This body holds together a 100 mm self-centring chuck for dry, dusty work; 1,500 a year, with 19 mm bar passing through, 2 kN of grip on each jaw and 200 N from the cutter 50 mm ahead of them. Measured back from its face, four jaws at 90°, 14.95 mm wide, slide radially, with side grooves from 6 to 11.5 mm that leave an 8.5 mm neck, and scroll teeth that end at 18.8 mm; a scroll, 69.6 mm across with a 38 mm bore, turns from 16.1 to 30 mm; two 24 mm pinions lie radially at 36 mm, 45° and 225° from jaw 1, with 6 mm pilots ending 12.5 mm from the axis, each held by an M6 screw from the rear, 42 mm out and 11 mm aside. A 70 mm cover rests at 48.5 mm on three M3 screws (31 mm circle), the back plate has a 72 mm spigot, 3 mm high, and three M8 screws (84 mm circle), and a 16 mm badge marks the face.

Everything in the chuck is placed by this one piece, so I turn it from C45 bar, mill guides and pinion bores, and grind face and rim. It is 55 mm long.

The jaws run in slots 15 mm wide. Ribs 5.5 mm high leave a 9 mm gap and stand in the jaws' grooves, so they carry the tipping moment of the grip. Below the ribs the slot is 15.5 mm wide and opens into the cavity, where the jaws reach the scroll.

The scroll turns on a 37.95 mm hub with a 22 mm bore, in a 70.5 mm cavity. The hub's thinnest place is its root, where four webs about 2.5 mm thick remain between the slots.

Each pinion has a 24 mm bore from outside and a 6 mm pilot hole in the hub, so it is held at both ends. The rear recess is 3.5 mm deep, 0.5 mm more than the spigot, so the back plate seats on its flat face. One to four dots mark the slots for their jaws.

The part in FreeCAD (millimetres):

```python
"""Chuck body."""

import FreeCAD as App
import Part
from FreeCAD import Vector
from math import cos, radians, sin

PLAY = 0.05  # running fits; it comes off the shaft
EDGE = 0.5  # chamfer on ends and mouths
THREADS = {3: 0.5, 5: 0.8, 6: 1, 8: 1.25}  # ISO coarse pitches
SPIGOT_D = 72
BOLT_CIRCLE = 84
BOLT_ANGLES = (75, 195, 315)
CHUCK_D, CHUCK_L, CHUCK_BORE, CHUCK_EDGE = 100, 55, 22, 1
MOUTH_D = 33
RECESS_H, BOLT_TAP = 3.5, 15
GUIDE_W, RIB_GAP, UNDERCUT_SLOT_W = 15, 9, 15.5
RIB_TOP, RIB_BOTTOM, GUIDE_DEPTH = 6, 11.5, 19.5
CAVITY_D, CAVITY_FLOOR, HUB_D = 70.5, 16, 38
BADGE_R = 37
BADGE_RECESS = 16.4
BADGE_SUNK = 1.2
PINION_ANGLES = (45, 225)
PINION_DEPTH, PINION_D = 36, 24
PILOT_D = 6
RETAINER_R, RETAINER_OFFSET, RETAINER_HOLE, RETAINER_TAP = 42, 11, 33, 9
COVER_T = 3
COVER_CIRCLE = 31
COVER_TAP = 8
HUB_END = CHUCK_L - RECESS_H - COVER_T
DOT_D, DOT_PITCH, DOT_X = 1.6, 2.4, 43  # one to four dots pair each jaw with its slot
TOE = 24.5
Z = Vector(0, 0, 1)


def polar(r, angle):
    return r * cos(radians(angle)), r * sin(radians(angle))


def turned(*outline):
    """A solid of revolution about z, from (radius, z) corners."""
    points = [Vector(x, 0, z) for x, z in outline]
    profile = Part.Face(Part.makePolygon(points + points[:1]))
    return profile.revolve(Vector(0, 0, 0), Z, 360)


def tapped(d, depth, place):
    """A blind tapped hole: the thread, and the drill's three pitches more."""
    return [
        Part.makeCylinder(d / 2, depth, place),
        Part.makeCylinder(round(d - THREADS[d], 1) / 2, depth + 3 * THREADS[d], place),
    ]


def dots(number):
    """Their places along a row."""
    return [(k - (number - 1) / 2) * DOT_PITCH for k in range(number)]


def dot(x, y, z):
    """The point of a spot drill, sunk into the face at height z."""
    return Part.makeCone(0, DOT_D / 2, DOT_D / 2, Vector(x, y, z - DOT_D / 2))


def retainer_places():
    """Each on the side of its pinion that has no chuck bolt."""
    return [App.Rotation(Z, a).multVec(Vector(RETAINER_R, side * RETAINER_OFFSET, -CHUCK_L)) for a, side in zip(PINION_ANGLES, (-1, 1))]


r = CHUCK_D / 2
body = turned(
    (MOUTH_D / 2, 0), (r - CHUCK_EDGE, 0), (r, -CHUCK_EDGE), (r, -CHUCK_L), (SPIGOT_D / 2, -CHUCK_L), (SPIGOT_D / 2, RECESS_H - CHUCK_L),
    (CAVITY_D / 2, RECESS_H - CHUCK_L), (CAVITY_D / 2, -CAVITY_FLOOR), ((HUB_D - PLAY) / 2, -CAVITY_FLOOR), ((HUB_D - PLAY) / 2, EDGE - HUB_END),
    ((HUB_D - PLAY) / 2 - EDGE, -HUB_END), (CHUCK_BORE / 2, -HUB_END), (CHUCK_BORE / 2, -GUIDE_DEPTH), (MOUTH_D / 2, -GUIDE_DEPTH))

for width, top, bottom in ((GUIDE_W, 0, RIB_TOP), (RIB_GAP, RIB_TOP, RIB_BOTTOM), (UNDERCUT_SLOT_W, RIB_BOTTOM, GUIDE_DEPTH)):
    body = body.cut([
        Part.makeBox(2 * CHUCK_D, width, bottom - top, Vector(-CHUCK_D, -width / 2, -bottom)),
        Part.makeBox(width, 2 * CHUCK_D, bottom - top, Vector(-width / 2, -CHUCK_D, -bottom)),
    ])
body = body.removeSplitter()

body = body.cut([dot(*polar(DOT_X + x, 90 * k), -GUIDE_DEPTH) for k in range(4) for x in dots(k + 1)])

for a in PINION_ANGLES:
    outward = Vector(*polar(1, a), 0)
    body = body.cut([
        Part.makeCylinder(PILOT_D / 2, r - CHUCK_BORE / 4, Vector(*polar(CHUCK_BORE / 4, a), -PINION_DEPTH), outward),
        Part.makeCylinder(PINION_D / 2, r, Vector(*polar(TOE, a), -PINION_DEPTH), outward),
    ])

body = body.cut(Part.makeCylinder(BADGE_RECESS / 2, BADGE_SUNK, Vector(*polar(BADGE_R, PINION_ANGLES[0]), -BADGE_SUNK)))

for a in BOLT_ANGLES:
    body = body.cut(tapped(8, BOLT_TAP, Vector(*polar(BOLT_CIRCLE / 2, a), -CHUCK_L)))
    body = body.cut(tapped(3, COVER_TAP, Vector(*polar(COVER_CIRCLE / 2, a), -HUB_END)))

for p in retainer_places():
    body = body.cut([
        Part.makeCylinder(5 / 2, RETAINER_HOLE, p),
        Part.makeCylinder(6 / 2, RETAINER_TAP, p),
    ])

result = body.removeSplitter()
Part.show(result)
```
